Needed: a cover for the upper part of one side of a robot's pedestal, 1,800 a year. It keeps dust and hands out and comes off for cable work.

Heights count from the centreline of the lowest rail behind it, widths from the middle of the side.

- Posts stand with their inner faces at ±400 mm; their corners are rounded to a radius of 16 mm. Their outer faces are 2 mm proud of the rails, and the cover should not stick out past them.
- M5 threads in the rails: at heights 25, 455 and 838 mm, each at −375, 0 and +375 mm.
- The cover below ends at −2 mm; a top plate begins at 913 mm.
- The welded frame may be a millimetre or so out.
- One fitter lifts it off, so 15 kg at most.
- Weld dust and coolant mist. No load but a person leaning on it.

The 2 mm step between rails and posts sets the thickness: a flat 2 mm sheet lies flush with the posts. It needs no bent edges, because three rails back it up. DC01 is flat and cheap to cut, and the laser makes outline and holes in one go. Powder coating keeps rust off.

The sheet is 796 mm wide, which leaves 2 mm to the line of each post's inner face and 7 mm to its rounded corner, and runs from 2 to 905 mm, so it stays 4 mm off the cover below and 8 mm off the top plate. At 796 × 903 × 2 mm it weighs 11.3 kg.

Alone, the sheet keeps hands out, but not dust and mist: between the rails it leaves a slit of 7 mm along each post. So four strips of oil-resistant closed-cell foam rubber, 20 mm wide, 15 mm thick and 340 mm long, are glued to its back after coating, along both sides between the rails. They stand 5 mm out past the edge, which is 3 mm past the line of each post's inner face, and so press on the posts even where the frame is a millimetre out. The rails leave 330 and 333 mm between them, so the strips' ends press on the rails too. Together the strips weigh less than 0.1 kg. The model shows the sheet without them.

Eight holes take the M5 screws; the middle thread of the middle rail stays unused. They are 7 mm wide, so each screw has 1 mm to every side for a frame that has pulled in welding. The corners have a radius of 3 mm, and the edges are broken before coating, since the panel is handled bare-handed.

The model, in build123d:

```python
"""Upper panel. y counts from the floor: the centreline of the lowest rail behind the panel is at y = 995. The back is z = 0."""

from build123d import *

PEDESTAL_H = 1950
PLATE_T = 25
MOUNT_T = 17
FRAME_H = PEDESTAL_H - MOUNT_T - PLATE_T
POST_W = 100
FRAME_HALF = 500
RAIL_H = 100
RAIL_L = 2 * (FRAME_HALF - POST_W)
RAIL_LEVELS = (130, 995, 1425, FRAME_H - RAIL_H // 2)
SKIN_T, SKIN_GAP, SKIN_HOLE = 2, 2, 7
RAIL_HOLE_SPAN, RAIL_HOLE_RISE = 375, 25
SKIN_W = RAIL_L - 2 * SKIN_GAP
SKIN_TOP = FRAME_H - 8
UPPER_SCREWS = [(k * RAIL_HOLE_SPAN, z + side * RAIL_HOLE_RISE) for z, side in zip(RAIL_LEVELS[1:], (1, 1, -1)) for k in (-1, 0, 1) if k or z != RAIL_LEVELS[2]]
low = RAIL_LEVELS[1] + SKIN_GAP
high = SKIN_TOP
screws = UPPER_SCREWS

with BuildPart() as panel:
    with BuildSketch():
        with Locations((0, (low + high) / 2)):
            RectangleRounded(SKIN_W, high - low, 3)
        with Locations(*screws):
            Circle(SKIN_HOLE / 2, mode=Mode.SUBTRACT)
    extrude(amount=SKIN_T)

# After coating, four foam strips of 20 x 15 x 340 are glued to the back between the rails, 5 mm out past the side edges. They are pieces of their own, and aren't drawn here.
result = panel.part
```
